- Seals the outlet of a brake lead on top of a motor against water jets.
- Datum: the middle of the outlet's foot, x across, y toward the motor's front.
- Above: a plastic clamp, 33 x 22. Its two collars, 5.2 across, at x = ±11.9 and y = 1, hold it 1.6 mm off the motor.
- Inside the clamp, a wall presses down round the wires. Its inner faces are at x = ±7 and y = -4.
- Below: a flat painted housing, with a joint to the next part at y = -6 that lets water in.
- Wires rise from a 3.8 mm hole at x = -5, y = 1.
- A plastic jaw, 11.3 x 4.5, stands on the housing, centred at y = 4.9.
- A rubber bush round the lead stands on the gasket, ahead of y = 7.3.
- 100 °C at most. 10,000 pieces a year.

A flat seal with a few holes needs no mould: it is cut from NBR sheet on a steel-rule die. At 100 °C this rubber is near its lasting limit, which is accepted for a seal that stands still.

The sheet is 2 mm thick. The collars stop the clamp at 1.6 mm, so the squeeze is 20% however hard the screws are tightened. The collar holes are 5.4 mm, 0.2 mm over the collars.

One window, 13.8 x 9 mm, serves both the jaw and the wires. It ends at y = -1.7, so the rear wall at y = -4 to -5.5 presses on solid rubber over the housing, ahead of the leaking joint. Water that enters there stays outside the wires' room. In front the window stops at y = 7.3, which leaves a full strip of rubber under the bush.

CAD program (CadQuery, mm):

```python
"""Clamp gasket."""

import cadquery as cq

BRAKE_WIRE_X = -5
BRAKE_WIRE_Z = 122
BRAKE_WIRE_HOLE = 3.8
GASKET_T = 2
WEDGE_COLLAR = 5.2
COLLAR_PLAY = 0.2
WEDGE_W = 33
WEDGE_L = 22
WEDGE_Z = 123
WEDGE_SCREWS = 23.8
BRAKE_GRIP_Y = 4.9
GRIP_T = 2
JAW_LIP = 1
JAW_PLAY = 0.25


def wedge_screws():
    return [(side * WEDGE_SCREWS / 2, WEDGE_Z - BRAKE_WIRE_Z) for side in (-1, 1)]


# window for the lead's jaw and the wires
window_top = BRAKE_GRIP_Y + GRIP_T / 2 + JAW_PLAY + JAW_LIP + 0.15
window = (
    cq.Workplane("XY")
    .center(0, window_top - 9 / 2)
    .rect(2 * abs(BRAKE_WIRE_X) + BRAKE_WIRE_HOLE, 9)
    .extrude(GASKET_T)
    .edges("|Z")
    .fillet(0.5)
)

gasket = (
    cq.Workplane("XY")
    .rect(WEDGE_W, WEDGE_L)
    .extrude(GASKET_T)
    .edges("|Z")
    .fillet(0.5)
    .faces(">Z")
    .workplane(origin=(0, 0, 0))
    .pushPoints(wedge_screws())
    .hole(WEDGE_COLLAR + COLLAR_PLAY)
    .cut(window)
)

result = gasket
```
